A sliding switch in a toy's hand control needs a moving contact. The slider's flat underside runs 1.95 mm above a circuit board and travels 3.1 mm each way from rest.

Measured along the travel from the slider's centre at rest, the board has a middle pad out to ±8.0 mm and an end pad from ±8.6 mm outward. At rest the contact may touch only the middle pad. At either end of the travel it must join the middle pad to one end pad, and close early in the stroke.

It is fixed on a 1.6 mm peg at the slider's centre, whose end is heat-formed over it. Two ribs, 3.5 mm apart and 3.2 mm long, stand beside the peg. The slider is 20 mm long. Current is about 0.5 A, and 2.1 A briefly when a motor stalls. Eight per product makes 160,000 a year.

The contact must be a spring and a conductor at once, so I choose phosphor bronze strip, 0.12 mm thick. At 3.4 mm wide it fits between the ribs, which stop it from turning on the peg. Beside the peg's hole 0.2 mm² of section is left, so a stalled motor's 2.1 A makes about 10 A/mm² there, acceptable for a short time.

Two feet touch the board 7.5 mm to each side of the peg. At rest both stand 0.5 mm inside the middle pad. After 1.1 mm of travel the leading foot reaches an end pad while the other stays on the middle one, so two thirds of the stroke are left as reserve.

The tips turn up by 25°, so they ride over pad edges in both directions. The flat middle has a 1.7 mm hole for the peg. At this number the leaf is stamped and bent from strip.

A leaf bent just to reach the board would hardly press on it: with its feet 1.96 mm below the slider, they stand only 0.01 mm lower than the gap allows. Each arm gives about 0.75 N per mm, so that makes 0.01 N, and the slightest error in height opens the switch. So the feet of the free leaf stand 2.45 mm below the slider's underside, 0.5 mm more than the gap, and 7.4 mm from the peg. The board presses them up and thereby out to 7.5 mm, with about 0.4 N on each foot and 270 MPa at the roots of the arms, which spring-hard strip bears. The program builds the free leaf, as it leaves the bending tool.

The part in FreeCAD (millimetres):

```python
"""Brush."""

import math
import FreeCAD as App
import Part
from FreeCAD import Vector

BOARD_T = 1.6
BOARD_Z = 4.6
BOARD_TOP = BOARD_Z + BOARD_T
SLIDER_Z = 8.15
BRUSH_T = 0.12
BRUSH_W = 3.4
BRUSH_FLAT = 1.6
BRUSH_FOOT = 7.4  # of the free leaf; the board presses the feet out to 7.5
BRUSH_SET = 0.5  # the free leaf's feet stand this much lower than the board's top, so that they press on it
BRUSH_TIP = 1.2
BRUSH_R = 0.6
BRUSH_HOLE = 1.7


def polar(start, length, angle):
    return start[0] + length * math.cos(math.radians(angle)), start[1] + length * math.sin(math.radians(angle))


def beside(point, along, distance):
    """The point at this distance square to a direction in the xz plane."""
    return point + Vector(-along.z, 0, along.x).normalize() * distance


def strip_side(points, radius, distance):
    """The edges at this distance from a middle line with rounded bends, and their two ends."""
    first = last = beside(points[0], points[1] - points[0], distance)
    edges = []
    for a, b, c in zip(points, points[1:], points[2:]):
        u = (b - a).normalize()
        v = (c - b).normalize()
        turn = u.getAngle(v)
        setback = radius * math.tan(turn / 2)
        inward = (v - u).normalize()
        middle = b + inward * (radius / math.cos(turn / 2) - radius)
        p = beside(b - u * setback, u, distance)
        q = beside(middle, u + v, distance)
        r = beside(b + v * setback, v, distance)
        edges += [Part.LineSegment(last, p).toShape(), Part.Arc(p, q, r).toShape()]
        last = r
    end = beside(points[-1], points[-1] - points[-2], distance)
    edges.append(Part.LineSegment(last, end).toShape())
    return edges, first, end


def bent_strip(points, thickness, radius, width):
    """A strip that is bent along this middle line in the xz plane, with this inside radius."""
    line = [Vector(x, -width / 2, z) for x, z in points]
    upper, upper_start, upper_end = strip_side(line, radius + thickness / 2, thickness / 2)
    lower, lower_start, lower_end = strip_side(line, radius + thickness / 2, -thickness / 2)
    edges = upper + [Part.LineSegment(upper_end, lower_end).toShape()]
    edges += lower[::-1] + [Part.LineSegment(lower_start, upper_start).toShape()]
    return Part.Face(Part.Wire(edges)).extrude(Vector(0, width, 0))


def brush_line():
    """The free brush's middle line; z = 0 is the slider's underside."""
    low = BOARD_TOP - SLIDER_Z + BRUSH_T / 2 - 0.06 - BRUSH_SET
    half = [(BRUSH_FLAT, -BRUSH_T / 2), (BRUSH_FOOT, low), polar((BRUSH_FOOT, low), BRUSH_TIP, 25)]
    return [(-x, z) for x, z in half[::-1]] + half


part = bent_strip(brush_line(), BRUSH_T, BRUSH_R, BRUSH_W)
part = part.cut(Part.makeCylinder(BRUSH_HOLE / 2, BRUSH_T, Vector(0, 0, -BRUSH_T)))

result = part
Part.show(result)
```
